Two of these a cart, 300 a year, connect the outer parts of a push rail to sockets inside the cabinet. The rail is an aluminium tube of 34 × 2 mm with a 20.2 mm hole in its rear for this piece. The socket is a block 40 mm long with a 21 mm bore. An M8 bolt rises through its middle, 17 mm into this piece, and pulls it down. From the bolt's line, the socket's faces are 20 mm in front and behind, and the tube's axis is 69.6 mm in front. Staff pull or lean on the rail with 200 N in any direction, and it is wiped with disinfectant.

The holes on both sides call for a 20 mm round. It is drawn 6061 bar, which welds to the aluminium tube and needs no turning on its diameter: it is faced to 89 mm and chamfered. Extruded bar can come thicker than 20.2 mm, and would then not enter the tube. From the socket's rear face that length ends just short of the tube's axis, so the post reaches well inside the tube and the weld runs round the hole.

The M8 thread goes right through, 20 mm from the rear end. It is tapped after the rail is welded, so that it stands upright whatever the weld has done.

The worst load is an upward pull. It bends the post at the threaded hole with 200 N × 70 mm = 14 N m. About 300 mm³ of section modulus is left there, which gives 47 MPa. The hole is some 50 mm from the weld, where the bar keeps its full temper.

The part in OpenSCAD (millimetres):

```openscad
/* Rail post end. It lies along z, from its rear end at z = 0 forward to the rail, with y up.

RAIL_BOLT_Y and RAIL_POSTS are places on the cart: there y runs back from the cabinet's front, and z up from the floor.
*/

$fn = 96;
eps = 0.01;

RAIL_SOCKET = [30, 40];
RAIL_BOLT_Y = 32;
RAIL_R = 520;
RAIL_TILT = 45;
WAIST_L = 40;
RAIL_Y = -62;
RAIL_Z = 1061;
RAIL_POST_D = 20;
RAIL_POST_ANGLE = 21;
RAIL_SAG = RAIL_R * (1 - cos(RAIL_POST_ANGLE));
RAIL_POSTS = [
    [0, RAIL_Y, RAIL_Z],
    for (side = [-1, 1])
        [side * (WAIST_L / 2 + RAIL_R * sin(RAIL_POST_ANGLE)),
         RAIL_Y + RAIL_SAG * cos(RAIL_TILT),
         RAIL_Z - RAIL_SAG * sin(RAIL_TILT)]
];
RAIL_POST_END = RAIL_BOLT_Y + RAIL_SOCKET[1] / 2;

END_POST_L = floor(RAIL_POST_END - RAIL_POSTS[1][1]);

module rail_post_blank(length) {
    r = RAIL_POST_D / 2;
    rotate_extrude()
        polygon([
            [0, 0],
            [r - 1, 0], [r, 1],
            [r, length - 0.5], [r - 0.5, length],
            [0, length]
        ]);
}

difference() {
    rail_post_blank(END_POST_L);
    translate([0, 0, RAIL_POST_END - RAIL_BOLT_Y])  // M8
        rotate([90, 0, 0])
            cylinder(d = 8, h = RAIL_POST_D + 2 * eps, center = true);
}
```
